- Bottom half of the upright that holds a thermometer over a hotplate. It stands in a plastic holder, lifts out by hand and must not turn in use.
- Heights are from the holder's socket floor. The socket is 10.2 mm in bore and 8 mm deep. A ring of 10.25 mm bore guides the rod from 36.4 to 44.2 mm.
- A wedge crosses the socket's floor: 3 mm high, 3.06 mm wide at the root, 2.2 mm at the top.
- The upper half, 10 mm across, meets this one at 162 mm. It ends in an M6 x 1 stud 10 mm long.
- A clamp with a 10.2 mm bore slides down over the joint to 90 mm, and an M5 screw tip locks it anywhere.
- A knock of 5 N downwards, 166 mm out from the rod, bends it with 830 N mm.
- Nothing in the carton may exceed 260 mm.
- Expect splashes, steam and 70% ethanol. Volume is 20,000 a year.

A clamp bore of 10.2 mm and a ring of 10.25 mm both suit a 10 mm rod, so I take ground bar of that size and leave its surface alone. Only the ends are worked: faced to 162 mm, one tapped, the other chamfered and slotted. Stainless 303 cuts and taps easily and stands water and ethanol.

The foot's slot is 3 mm wide, slightly less than the wedge's root. Its edges therefore land on the wedge's flanks just above the floor, and the rod sits without play. At 4 mm deep the slot clears the top of the wedge. A 1.2 mm chamfer helps the foot find the ring and then the socket, where it has only 0.1 mm to spare all round.

The M6 thread is 12 mm deep for a 10 mm stud, so the faces close before the stud bottoms. The drilling goes 3 mm deeper for the tap's lead. A 0.3 mm chamfer at the joint lets the clamp pass.

Strength is no issue: round the tapped hole, 830 / 85 = 10 MPa.

The model, in build123d:

```python
"""Lower rod."""

from build123d import *

ROD_D = 10
LOWER_ROD = 162
CHAMFER = 0.3
ROD_STUD, ROD_SLOT, FOOT_CHAMFER = 10, (3, 4), 1.2  # M6 joint and slotted foot
TAP_DRILL = {3: 2.5, 4: 3.3, 5: 4.2, 6: 5}
UP, DOWN = (Align.CENTER, Align.CENTER, Align.MIN), (Align.CENTER, Align.CENTER, Align.MAX)


def bore(d, depth, thread=0):
    """A drilled hole down from z = 0, with the drill's point, tapped to the depth thread."""
    r = (TAP_DRILL[d] if thread else d) / 2
    with BuildPart(mode=Mode.PRIVATE) as hole:
        Cylinder(r, depth, align=DOWN)
        with Locations((0, 0, -depth)):
            Cone(0, r, 0.6 * r, align=DOWN)
        if thread:
            Cylinder(d / 2, thread, align=DOWN)
    return hole.part


def bar(d, length, foot=CHAMFER):
    with BuildPart(mode=Mode.PRIVATE) as rod:
        Cylinder(d / 2, length, align=UP)
        chamfer(rod.edges().sort_by(Axis.Z)[-1], CHAMFER)
        chamfer(rod.edges().sort_by(Axis.Z)[0], foot)
    return rod.part


with BuildPart() as rod:
    add(bar(ROD_D, LOWER_ROD, FOOT_CHAMFER))
    Box(2 * ROD_D, ROD_SLOT[0], 2 * ROD_SLOT[1], mode=Mode.SUBTRACT)
    with Locations((0, 0, LOWER_ROD)):
        add(bore(6, ROD_STUD + 5, ROD_STUD + 2), mode=Mode.SUBTRACT)

result = rod.part
```
